This part carries the worm gearbox that drives a boat's litter conveyor by chain.

Datum: the head shaft's axis; distances run down the slope and square to it.
- Gearbox shaft: 87.9 down, 90 above. Its face has a 60 mm pilot and four M6 threads on a 75 mm circle, at 45 degrees to the slope.
- Rail face: 60 high, centred on the datum, with M5 nut slots at 0 and ±20.
- On the same face a bearing plate reaches 105 down and 30 above. A 17 mm washer with a screw head, 6 mm high in all, stands at 210 down on the centreline.
- The chain runs 95 mm out from the rail face. The gearbox must slide a few millimetres to tension it.
- In a jam the shaft turns with 34 N m on a 38 mm sprocket radius: 895 N of chain pull.
- Spray; 20 a year.

The chain pulls the gearbox toward the head shaft: about 630 N up the slope and 640 N down onto the rail. The plate answers each part differently. A toe rests on the bearing plate's upper edge and takes the downward pull. Six M5 screws in the outer slots hold the rest by friction: 6 × 2.5 kN × 0.15 = 2,250 N.

Because the chain runs 95 mm out, the plate is also twisted. The toe has no rail behind it, so the moment of the whole pull, 895 × 90 = 80,600 N mm, reaches the screws through the 54 mm neck between the step's inner corner and the notch in the upper edge. There the plate, 9.53 thick, sees 80,600 / (0.295 × 54 × 9.53²) = 56 MPa in shear, about half the 110 at which 5052-H32 yields. It is laser cut from 5052, with the screw holes drilled.

To tension the chain the whole plate slides in the slots. A 30 × 20 slot clears the 17 mm washer by 6.5 each way, and the step beside the bearing plate stands 7 off. The 60.2 bore centres the gearbox by its pilot, so its four M6 screws only clamp.

The part in CadQuery (millimetres):

```python
"""Motor plate.

The origin is the head shaft's axis at the rail's face. x runs up the slope, so distances down it are negative; y runs square to it, and z out from the rail.
"""

import math
import cadquery as cq


def sin(degrees):
    return math.sin(math.radians(degrees))


def cos(degrees):
    return math.cos(math.radians(degrees))


def grid(xs, ys):
    return [(x, y) for x in xs for y in ys]


STOUT = 9.53
CLEAR = {3: 3.4, 4: 4.5, 5: 5.5, 6: 6.6, 8: 9}  # ISO 273, medium
RAIL = 20
RAIL_SLOTS = (-20, 0, 20)
RAIL_HALF = RAIL * len(RAIL_SLOTS) / 2
SPACER_U = (-780, -495, -210)
DRIVE_AT = (-87.9, 90)
GEARBOX_PCD = 75
GEARBOX_PILOT = 60
GEARBOX_SCREWS = [(GEARBOX_PCD / 2 * cos(a), GEARBOX_PCD / 2 * sin(a)) for a in range(45, 360, 90)]
MOTOR_PLATE_U, MOTOR_PLATE_SCREWS = (-251, -112), grid((-238, -182, -126), (-20, 20))


(u, w), (heel, step), toe, margin = DRIVE_AT, MOTOR_PLATE_U, RAIL_HALF + 0.1, 41

result = (
    cq.Workplane("XY")
    .polyline([
        (heel, -RAIL_HALF),
        (step, -RAIL_HALF),
        (step, toe),
        (u + margin + 10, toe),
        (u + margin, w + margin),
        (u - margin, w + margin),
        (u - margin - 16, w - 20),
        (heel, RAIL_HALF + 4),
    ])
    .close()
    .extrude(STOUT)
    .edges("|Z")
    .fillet(5)
    .faces(">Z")
    .workplane(origin=(0, 0, 0))
    .pushPoints(MOTOR_PLATE_SCREWS)
    .hole(CLEAR[5])
    .pushPoints([(SPACER_U[-1], 0)])
    .slot2D(30, 20)
    .cutThruAll()
    .pushPoints([(u + x, w + y) for x, y in GEARBOX_SCREWS])
    .hole(CLEAR[6])
    .pushPoints([DRIVE_AT])
    .hole(GEARBOX_PILOT + 0.2)
)
```
